- Carries methanol from the floor of a squeeze bottle up to the spout in its cap.
- Datum: the shoulder in the cap's socket that stops the upper end; distances run down the axis.
- Socket: 7.1 mm bore, 8 mm deep, with a 6.8 mm grip ring from 6 to 7 mm. The hole through the shoulder is 5.8 mm.
- Bottle floor on the axis: 178.3 mm. The lower end should stop 1 to 3 mm short of it.
- Friction loss under 0.1 kPa at 3 mL/s.
- Pushed in by hand or press, no adhesive; should stay put under a 10 N pull.
- Wetted inside and out by methanol, also water, detergent and 70% ethanol, 0 to 50 °C.
- 200,000 a year, as cheap as possible.

Nothing here needs a shape beyond a straight pipe, so it is extruded PP tube cut square at both ends. PP bears the liquids and is stiff enough to press into the socket.

The outside is 7.1 mm, held within 0.05 mm: 0.3 mm over the grip ring, for hold and seal, and the same as the bore behind it. A 7 mm tube, held as closely, may keep only about 7 N in a loose socket, short of 10 N. At its lower limit of 6.95 mm it overlaps even a true 6.8 mm ring by only 0.15 mm, so 0.1 mm more lifts the hold to at least 7 × 0.25 / 0.15 = 11.7 N. The tube fills the 7.1 mm bore, and goes in with a press rather than by hand.

A 1 mm wall leaves a 5.1 mm bore, which loses about 0.02 kPa at 3 mL/s; a 3 mm bore would lose 0.15 kPa. The wall also overlaps the 5.8 mm hole, so the end stops firmly on the shoulder.

At 176 mm long, the foot hangs 2.3 mm above the floor. The gap round the bore is then 37 mm² (π × 5.1 × 2.3) against the bore's 20 mm², so a square end doesn't choke the flow and no notch is needed.

The part in CadQuery (millimetres):

```python
"""Dip tube. Z points up from its foot at 0; the upper end, at TUBE_L, meets the socket's shoulder."""

import cadquery as cq

TUBE_D, TUBE_WALL, TUBE_L = 7.1, 1, 176

result = (
    cq.Workplane("XY")
    .circle(TUBE_D / 2)
    .circle(TUBE_D / 2 - TUBE_WALL)
    .extrude(TUBE_L)
)
```
